Please design the deck of a boring machine's bed. It ties two side walls and two end plates together and takes the blow when the feed reaches its depth stop.

Origin: top face, front edge, centre line; x to the rear. The side walls' outer faces are at y ±143 and the deck lies on their top edges. The end plates stand at x = 0 and 618. All of these are weldable steel.

A drive leg, 27.2 long and 39.2 wide, passes down through the deck and travels from x 214.3 to 290.3 (its centre). The depth stop stands on the deck from x 120 on a foot 80 wide, with two M8 screws from above at x 140, y ±28; the feed pushes it forward with 779 N, 32 mm above the deck. There is no reaching nuts underneath. A 6 mm air hose comes through at (16, -128), and a cord grommet needs an 18 mm hole at (275, 120).

300 a year.

The stop decides the thickness. It tips about its front edge, 20 mm ahead of the screws: 779 x 32 / 20 = 1,246 N, or 623 N per screw. As nuts can't be reached, the deck itself is tapped M8, and 7.94 mm of plate gives six full turns. The same 25 N·m enters the plate through the stop's 80 mm wide foot. Over that width less the two holes it causes about 37 MPa, and S235 yields at 235.

S235 plate welds to its neighbours. It is laser-cut to 618 x 286 mm, stays flat, and is powder coated with the finished bed.

The slot for the leg is 110 x 44 mm, from x 197.3 to 307.3. That leaves 3.4 mm at both ends of the travel and 2.4 mm at each side. Its corners are rounded to 5 mm.

The hose hole is 12 mm, twice the hose, so that it can be threaded through at a slant.

CAD program (FreeCAD, mm):

```python
"""Deck."""

import FreeCAD as App
import Part
from FreeCAD import Vector

BOTH = (-1, 1)
BED_L = 618
BED_W = 286
DECK_T = 7.94
OPENING_R = 5
HOSE_HOLE, HOSE_HOLE_D, CORD_HOLE, CORD_HOLE_D = (16, -128), 12, (275, 120), 18
STROKE = 76
CARRIAGE_X = 170
FEED_FLANGE_T = 12.7
FEED_L = 185
FEED_ROD_OUT = 30
JOINT_L = 46
LEVER_L = 28
NUT_GAP = 8
LEAD_LEG = (20, 36)
DECK_SLOT = (LEAD_LEG[0] + STROKE + 14, LEAD_LEG[1] + 8)
FEED_X = BED_L - FEED_FLANGE_T
FEED_SHOULDER_X = FEED_X - FEED_L - FEED_ROD_OUT - STROKE
JOINT_X = FEED_SHOULDER_X - NUT_GAP
LEVER_X = JOINT_X - JOINT_L - NUT_GAP
LEAD_X = LEVER_X - LEVER_L - LEAD_LEG[0] / 2
SEAT_X = CARRIAGE_X - 10
SEAT_BASE = (40, 80, 12)
SEAT_BOLT_Y = 28


def drill(at, d):
    return Part.makeCylinder(d / 2, DECK_T, Vector(at[0], at[1], -DECK_T))


deck = Part.makeBox(BED_L, BED_W, DECK_T, Vector(0, -BED_W / 2, -DECK_T))

slot = Part.makeBox(
    DECK_SLOT[0], DECK_SLOT[1], DECK_T,
    Vector(LEAD_X + STROKE / 2 - DECK_SLOT[0] / 2, -DECK_SLOT[1] / 2, -DECK_T),
)
slot = slot.makeFillet(OPENING_R, [e for e in slot.Edges if e.BoundBox.ZLength > DECK_T / 2])

holes = [drill((SEAT_X - SEAT_BASE[0] / 2, s * SEAT_BOLT_Y), 8) for s in BOTH]
holes.append(drill(HOSE_HOLE, HOSE_HOLE_D))
holes.append(drill(CORD_HOLE, CORD_HOLE_D))

result = deck.cut([slot] + holes)
Part.show(result)
```
